This part joins a tilting arm to its hollow shaft and carries the main bearing's inner ring, under 332 N m of drive torque, 444 N m when a buffer stops the arm (6 kN at 74 mm), 530 N m of overturning moment and outside coolant. From the arm's seat, positive toward the shaft and with angles counterclockwise as seen from the shaft, the arm's 118.8 mm boss is held by six M8 screws from behind on a 95 mm circle from 0° and by two 8 mm dowels at R29, 90° and 255°; a seal ring seats at 8 mm with ten M6 screws on a 162 mm circle, a 110.04 mm bore and a 189.2 mm rim that reaches round the flange to -1.5 mm; the bearing, bore 110 mm, spans 43 to 63 mm, between the seal ring's end and a shoulder on the shaft; and the shaft's face is at 58 mm, with six M8 threads on an 86 mm circle from 30° and a 6 mm dowel at R29, 0°. Leads need a 36 mm way through the middle; 60 are needed a year.

Two bolted joints and a bearing seat meet here, so I turn it from quenched and tempered 42CrMo4 and grind the bearing's seat and the end that meets the shaft. That end lies at 57.98 mm, as a plain 58 would leave the inner ring no nip between seal ring and shaft. It is ground to the measured seal ring, bearing and shaft, so that the shaft's shoulder meets the ring while the faces are still 0.02 mm apart.

A 119 mm recess, 4 mm deep, takes the arm's boss. The 189 mm flange is 12 mm thick and tapped through for the M6 screws. Behind it the 110 mm hub runs to the shaft.

The M8 screws into the shaft sit in counterbores, so their heads lie below the arm's seat. The arm's own screws pass between them in 9 mm holes. With about 20 kN a screw and a friction of 0.15, the shaft joint holds 6 × 20 × 0.15 × 43 = 774 N m and the arm joint 855 N m, both well over 444. The share of the clamp that the nip sends through the bearing's ring grips at over 55 mm radius, so the shaft joint holds no less for it.

A face groove for an O-ring runs outside every hole in the seat, so coolant cannot reach the screws or the bore. The wall between groove and arm screws is only 1.5 mm. The uneven dowel angles allow one position of the arm.

CAD program (build123d, mm):

```python
"""Tilt flange. z runs toward the shaft, and the arm's seat lies at z = -40."""

from math import cos, radians, sin
from build123d import *

C_OFFSET = 189
BOSS_R, BOSS_END = 59.5, 149
DOWEL_PRESS = {6: 5.98, 8: 7.97}
MAIN_IN = 55
NIP = 0.02  # the hub's end is ground to the measured seal ring, bearing and shaft, to nip the inner ring by this much
HUB_END, SHAFT_BORE = 18 - NIP, 18
HUB_SCREWS = (43, 6, 30)
FLANGE_R, FLANGE_FACE, FLANGE_BACK = 94.5, -44, -32
FLANGE_HOLES = (81, 10, 0)
ARM_SEAT = BOSS_END - C_OFFSET
ARM_SCREWS = (47.5, 6, 0)
ARM_DOWELS, SHAFT_DOWEL = (29, (90, 255)), (29, (0,))  # radius and angles; arm, flange and shaft go together one way only
BOSS_GROOVE = (53.5, 57.5, 2.4)  # face O-ring: inner and outer radius, depth
CLEAR = {3: 3.4, 4: 4.5, 5: 5.5, 6: 6.6, 8: 9}
SINK = {5: (10, 5.5), 6: (11, 6.5), 8: (14, 9)}
TILT_FLANGE = [(SHAFT_BORE, ARM_SEAT, 1), (BOSS_R, ARM_SEAT), (BOSS_R, FLANGE_FACE, 0.5), (FLANGE_R, FLANGE_FACE, 0.5), (FLANGE_R, FLANGE_BACK, 0.8), (MAIN_IN, FLANGE_BACK), (MAIN_IN, HUB_END, 1), (SHAFT_BORE, HUB_END, 0.5)]


def polar(r, angle):
    return r * cos(radians(angle)), r * sin(radians(angle))


def bolt_circle(r, count, start=0):
    return [polar(r, start + 360 * k / count) for k in range(count)]


def spaced(r, angles):
    return [polar(r, angle) for angle in angles]


def nearest(sketch, points):
    return [sketch.vertices().sort_by_distance((*p[:2], 0))[0] for p in points]


def outline(points):
    """A polygon; a third number rounds that corner."""
    with BuildSketch() as sketch:
        with BuildLine():
            Polyline([p[:2] for p in points], close=True)
        make_face()
        for p in points:
            if len(p) > 2:
                fillet(nearest(sketch, [p]), p[2])
    return sketch.sketch


def chamfered(profile):
    """A turned section's corners, with its chamfers worked in."""
    points = []
    for before, p, after in zip(profile[-1:] + profile[:-1], profile, profile[1:] + profile[:1]):
        here = Vector(*p[:2])
        points += [here + (Vector(*q[:2]) - here).normalized() * p[2] for q in (before, after)] if len(p) > 2 else [here]
    return [(p.X, p.Y) for p in points]


def section(profile):
    return Plane.XZ * outline(chamfered(profile))


def ring(inner, outer, front, rear, edge=0):
    """The section of a plain ring, its four edges chamfered."""
    return section([(r, z, edge) if edge else (r, z) for r, z in ((inner, front), (outer, front), (outer, rear), (inner, rear))])


def holes(points, d, start, end, frame=Plane.XY):
    """Cutters for a pattern of plain holes along the frame's z."""
    way = 1 if end > start else -1
    return [Solid.make_cylinder(d / 2, abs(end - start), Plane(frame.from_local_coords((*p, start)), z_dir=frame.z_dir * way)) for p in points]


def sunk(points, d, start, end, sink=None, frame=Plane.XY):
    """Cutters for counterbored clearance holes."""
    size, depth = sink or SINK[d]
    return holes(points, CLEAR[d], start, end, frame) + holes(points, size, start, start + (depth if end > start else -depth), frame)


with BuildPart() as part:
    revolve(section(TILT_FLANGE), Axis.Z)
    revolve(ring(*BOSS_GROOVE[:2], ARM_SEAT, ARM_SEAT + BOSS_GROOVE[2]), Axis.Z, mode=Mode.SUBTRACT)
    add(holes(bolt_circle(*FLANGE_HOLES), 6, FLANGE_FACE, FLANGE_BACK), mode=Mode.SUBTRACT)
    add(sunk(bolt_circle(*HUB_SCREWS), 8, ARM_SEAT, HUB_END), mode=Mode.SUBTRACT)
    add(holes(bolt_circle(*ARM_SCREWS), CLEAR[8], ARM_SEAT, HUB_END), mode=Mode.SUBTRACT)
    add(holes(spaced(*ARM_DOWELS), DOWEL_PRESS[8], ARM_SEAT, ARM_SEAT + 10), mode=Mode.SUBTRACT)
    add(holes(spaced(*SHAFT_DOWEL), 6, HUB_END, HUB_END - 8), mode=Mode.SUBTRACT)

result = part.part
```
